Behind the vertical rail of a gantry's tool axis, a cable bundle and a pair of air hoses, each about 12 mm thick, cross from one side to the other. This part holds them off the moving rail. It mounts on the front of a flat plate with two M4 threads on the rail's centre line, at heights of 2 and 18 mm; the plate ends at 26 mm. Its screws have button heads 2.2 mm high. The bundles cross behind it at 79 and 97 mm and are fixed with cable ties to the left of centre. Up to 34 mm high it stands in a channel 26 mm wide. The rail's back passes 6 mm in front of the plate, and the rail's end piece 5 mm. Allow for a forward pull of 10 N from the bundles. The air is dry, and 25 are made each year.

With only 5 mm between plate and passing end piece, a flat strip is the simplest thing that fits. It is laser-cut from 2 mm stainless sheet with no bends, then tumbled so that its edges do not cut the hoses. Stainless needs no paint.

A stem 14 mm wide rises through the 26 mm channel. From 76 to 100 mm up it widens into an arm that reaches 42 mm to the left and backs both bundles. A slot of 12 x 6.6 mm in the arm gives the ties a hold.

The worst case is 10 N at the upper bundle, 79 mm above the top screw. At that screw's hole 9.5 mm of width remain, so the stress is 10 × 79 / (9.5 × 2² / 6) = 125 MPa, below the steel's yield of about 200 MPa. The strip bends forward by about 0.9 mm. The pull comes at the slot, 26 mm left of centre, so the stem also twists, which adds about 0.2 mm there. The ties' bands, about 1.2 mm thick, cross the front of the arm, so about 0.7 mm of the 3 mm gap to the end piece remains. The ties' heads are thicker than that gap and must lie behind the arm, on the bundles.

CAD program (build123d, mm):

```python
"""Cable strap. It stands on the flat plate behind the rail, and keeps hoses and cables off the rail.

Drawn lying flat: heights run along y, and z points forward from the plate's front."""

from build123d import *

CLEAR = {3: 3.4, 4: 4.5, 5: 5.5, 6: 6.6, 8: 9}
STRAP_END, STRAP_LOW, STRAP_TOP, STRAP_SLOT = -42, 76, 100, (-26, 12, 6.6)  # slot: middle, length, width
STRAP_STEM, STRAP_SCREWS = 14, (2, 18)
SHEET_T = 2
CUT = Mode.SUBTRACT


def outline(points, radius=0):
    with BuildSketch() as sketch:
        with BuildLine():
            Polyline(*points, close=True)
        make_face()
        if radius:
            fillet(sketch.vertices(), radius)
    return sketch.sketch


half, foot = STRAP_STEM / 2, STRAP_SCREWS[0] - 7
with BuildPart() as strap:
    with BuildSketch():
        add(outline([(half, foot), (half, STRAP_TOP), (STRAP_END, STRAP_TOP), (STRAP_END, STRAP_LOW), (-half, STRAP_LOW), (-half, foot)], 3))
        with Locations((STRAP_SLOT[0], (STRAP_LOW + STRAP_TOP) / 2)):
            SlotOverall(*STRAP_SLOT[1:], mode=CUT)
        with Locations(*[(0, z) for z in STRAP_SCREWS]):
            Circle(CLEAR[4] / 2, mode=CUT)
    extrude(amount=SHEET_T)

result = strap.part
```
